- The lid under a servo's circuit board: it keeps splashes out and takes heat from the power transistors.
- Positions in mm: x, y from the body's centre, z up from the servo's base.
- It meets a case of 40.5 × 20.5 at z 3.1. The case's seat is 38.8 × 18.8 and 1.4 deep, with a 0.5 cord seal round it.
- Four M2 cap screws at (±17.6, ±7.6); their heads may reach down to z 0.
- Board: underside at z 4.2, x −18.1 to 14.3, 16.6 wide. Its two −x corners, rounded to 6.9, need backing.
- A soft heat pad, 5 × 16 × 2 thick, lies at x −10.6 with its lower face at z 1.7.
- The lid must not go on turned round. The case has a pocket for this at x 4 on the +y side, 0.6 deeper than the seat.
- A rubber lead bushing, 5.65 wide, crosses the +x end with its underside at z 3.7.
- Yearly need: 4,000.

Heat decides the material: the pad has to press on metal that reaches the outside. I mill the lid from 6061-T6 and anodise it. The floor under the pad is 1.3 mm thick.

A lip 1.3 mm high enters the case's seat with 0.05 mm of play all round. On its +y side a key, 4 mm long, rises another 0.6 mm into the case's pocket. Turned round, the key would land on the seat's ledge and hold the lid open, so the pad always ends up under the transistors.

The corner bosses are stepped. Their lower step ends at z 4.1, which is 0.1 mm under the board: at the −x end it backs the board's corners without bending them.

A notch 5.4 mm wide in the lip's end squeezes the bushing from its 5.65 mm. The screw heads sit in reliefs and stand 0.4 mm proud of the outer face. Under each head a seat, 3.2 mm wide and 0.4 mm deep, squeezes a 0.5 mm O-ring by 20 %.

The model, in CadQuery:

```python
"""Bottom cover."""

import math
import cadquery as cq

CASE_L = 40.5
CASE_W = 20.5
CASE_R = 2.2
BOTTOM_Z = 0.4
LOWER_JOINT_Z = 3.1
COVER_CHAMFER = 0.7
SCREW_X, SCREW_Y = 17.6, 7.6
CORNERS = [(i * SCREW_X, j * SCREW_Y) for i in (1, -1) for j in (1, -1)]
RELIEF_R = 2
BOTTOM_RELIEF_Z = 2
M2_CLEAR = 2.2
CUTTER_R = 1.65  # inside corners
LIP_L = 38.7
LIP_W = 18.7
LIP_R = 1.6
LIP_CHAMFER = 0.15
BOTTOM_LIP_H = 1.3
LEDGE_GAP = 0.1
SEAL_GAP = 0.4
KEY_X, KEY_L, KEY_H = 4, 4, 0.6  # on the bottom cover's lip, so that it shuts only with the pad under the transistors
SCREW_SEAL_SEAT_D = 3.2  # for an O-ring 2 x 0.5 under each corner screw
BAY_L, BAY_W, BAY_BOSS_R, LID_BOSS_R, LID_FLOOR_Z = 37.4, 17.2, 1.8, 2.6, 1.7
BOARD_Z = 5.2
BOARD_T = 1
LID_REST_Z = BOARD_Z - BOARD_T - LEDGE_GAP  # the lid's bosses are stepped, and reach under the board's corners
GROMMET_SLOT_W = 5.4
GROMMET_SILL_Z = 3.7


def level(z):
    return cq.Workplane("XY", origin=(0, 0, z))


def bossed_room(z, height, length, width, boss_r):
    """A pocket that leaves a boss at each corner screw."""
    x, y = length / 2, width / 2
    boss_x = SCREW_X - math.sqrt(boss_r**2 - (y - SCREW_Y) ** 2)
    boss_y = SCREW_Y - math.sqrt(boss_r**2 - (x - SCREW_X) ** 2)
    mid_x = SCREW_X - boss_r * math.sqrt(0.5)
    mid_y = SCREW_Y - boss_r * math.sqrt(0.5)
    return (
        level(z)
        .moveTo(boss_x, y)
        .threePointArc((mid_x, mid_y), (x, boss_y))
        .lineTo(x, -boss_y)
        .threePointArc((mid_x, -mid_y), (boss_x, -y))
        .lineTo(-boss_x, -y)
        .threePointArc((-mid_x, -mid_y), (-x, -boss_y))
        .lineTo(-x, boss_y)
        .threePointArc((-mid_x, mid_y), (-boss_x, y))
        .close()
        .extrude(height)
        .edges("|Z")
        .fillet(CUTTER_R)
    )


def plateau():
    """A cover's outer face, with a relief for each screw head."""
    height = BOTTOM_RELIEF_Z - BOTTOM_Z
    reliefs = (
        level(BOTTOM_Z)
        .rarray(2 * SCREW_X + 4 * RELIEF_R, 2 * SCREW_Y + 4 * RELIEF_R, 2, 2)
        .rect(6 * RELIEF_R, 6 * RELIEF_R)
        .extrude(height)
        .edges("|Z")
        .fillet(RELIEF_R)
    )
    return level(BOTTOM_Z).rect(CASE_L, CASE_W).extrude(height).cut(reliefs)


case = (
    level(BOTTOM_RELIEF_Z)
    .rect(CASE_L, CASE_W)
    .extrude(LOWER_JOINT_Z - BOTTOM_RELIEF_Z)
    .edges("|Z")
    .fillet(CASE_R)
)
lip = (
    level(LOWER_JOINT_Z)
    .rect(LIP_L, LIP_W)
    .extrude(BOTTOM_LIP_H)
    .edges("|Z")
    .fillet(LIP_R)
    .faces(">Z")
    .edges()
    .chamfer(LIP_CHAMFER)
)
key_w = (LIP_W - BAY_W) / 2
key = (
    level(LOWER_JOINT_Z)
    .center(KEY_X, LIP_W / 2 - key_w / 2)
    .rect(KEY_L, key_w)
    .extrude(BOTTOM_LIP_H + KEY_H)
)
# the grommet's neck lies in this notch
notch = (
    level(GROMMET_SILL_Z)
    .center(CASE_L / 2, 0)
    .rect(GROMMET_SLOT_W, GROMMET_SLOT_W)
    .extrude(BOTTOM_LIP_H)
)
screw_holes = level(BOTTOM_Z).pushPoints(CORNERS).circle(M2_CLEAR / 2).extrude(BOARD_Z)
seal_seats = level(BOTTOM_RELIEF_Z).pushPoints(CORNERS).circle(SCREW_SEAL_SEAT_D / 2).extrude(SEAL_GAP)

cover = (
    plateau()
    .faces("<Z")
    .edges()
    .chamfer(COVER_CHAMFER)
    .union(case)
    .union(lip)
    .cut(bossed_room(LID_FLOOR_Z, BOARD_Z, BAY_L, BAY_W, LID_BOSS_R))
    .cut(bossed_room(LID_REST_Z, BOARD_T, BAY_L, BAY_W, BAY_BOSS_R))
    .union(key)
    .cut(notch)
    .cut(screw_holes)
    .cut(seal_seats)
)

result = cover
```
